- Two of these close the sides of a breaker's arc chamber, so that the arc runs down into its plates and does not reach the bimetal. 800,000 a year.
- Coordinates: x from the back of the case, y from its bottom, in mm.
- Below: the arc plates, top at y 36.5. Their cheeks stand 3.8 mm farther out, under a ledge of the case.
- Behind: the case wall at x 6.8, and higher up a brass heater with its lower edge at y 47.5 and its front face at x 11.7.
- In front: a wall at x 28 up to y 50. On the side away from the bimetal it then slants back to x 23.1 at y 55.3; on the bimetal's side it goes straight up to y 52.8.
- Above: a wall at y 55.3 on the side away from the bimetal. On the bimetal's side there is none; the heater crosses there at y 56, just outside the barrier, as far as x 26.
- Each lies against the edges of the arc runners. On one side the bimetal passes 1.2 mm beyond those edges.
- Arc of up to 6 kA for a few milliseconds; must not char into a conductor.

Vulcanised fibre gives off gas under an arc, which cools it, and does not readily leave a conducting track. It comes as sheet, so the barrier is a flat shape cut in one stroke.

A thickness of 0.8 mm leaves 0.4 mm to the bimetal.

The outline fills the chamber, since any open edge is a way round for the arc. It stands 0.1 mm above the arc plates, 0.1 from the front wall and, on the side away from the bimetal, from the ceiling, and 0.2 from the back wall. Away from the bimetal, the upper front corner is cut off along the slanting wall.

On the bimetal's side no wall follows that cut. It would leave a corner 4.9 mm wide and 5.2 mm high open there, with about 4 mm of the bimetal bare to the arc. With no ceiling on that side, a top edge at y 55.2 would also leave 0.8 mm open below the heater, just above the bimetal. So that side has a piece of its own, with the corner left square at x 27.9 and the whole top edge at y 57. It stands 1 mm up beside the heater, 0.4 mm clear of it.

At the upper rear a step keeps it off the heater: the edge stops at y 47.1 behind x 12, and goes on up in front of it, to y 57 on the bimetal's side and y 55.2 on the other. That leaves 0.4 and 0.3 mm to the brass.

So there are two shapes, 400,000 a year of each. The program builds the one for the bimetal's side, and the other when BIMETAL_SIDE is set to False. The cut piece also goes in on the bimetal's side, so whoever fits them must look for the square corner there.

The model, in FreeCAD:

```python
"""Arc barrier. One at each side of the runners: they lead the arc into the chute, and screen the bimetal."""

import FreeCAD as App
import Part
from FreeCAD import Vector

WALL = 1.8
RAIL_FLOOR = 5
PLATE_X = 26
PLATE_T = 2
PLATE_FRONT = PLATE_X + PLATE_T
HEATER_LOW = 47.5
CHUTE_LOW = 25
CHUTE_H = 11.5
SHEET = 0.8
CHAMBER_TOP = 55.2
SCREEN_TOP = 57  # on the bimetal's side, 1 up beside the heater
BIMETAL_SIDE = True  # False builds the piece for the other side
BACK_IN = RAIL_FLOOR + WALL
# Square where it screens the bimetal; cut off along the slanting wall on the other side
TOP = [(PLATE_FRONT - 0.1, SCREEN_TOP), (12, SCREEN_TOP)] if BIMETAL_SIDE else [(PLATE_FRONT - 0.1, 50), (23, CHAMBER_TOP), (12, CHAMBER_TOP)]
BARRIER = [(BACK_IN + 0.2, CHUTE_LOW + CHUTE_H + 0.1), (PLATE_FRONT - 0.1, CHUTE_LOW + CHUTE_H + 0.1), *TOP,
           (12, HEATER_LOW - 0.4), (BACK_IN + 0.2, HEATER_LOW - 0.4)]

outline = Part.makePolygon([Vector(x, y, 0) for x, y in BARRIER + BARRIER[:1]])
barrier = Part.Face(outline).extrude(Vector(0, 0, SHEET))

result = barrier
Part.show(result)
```
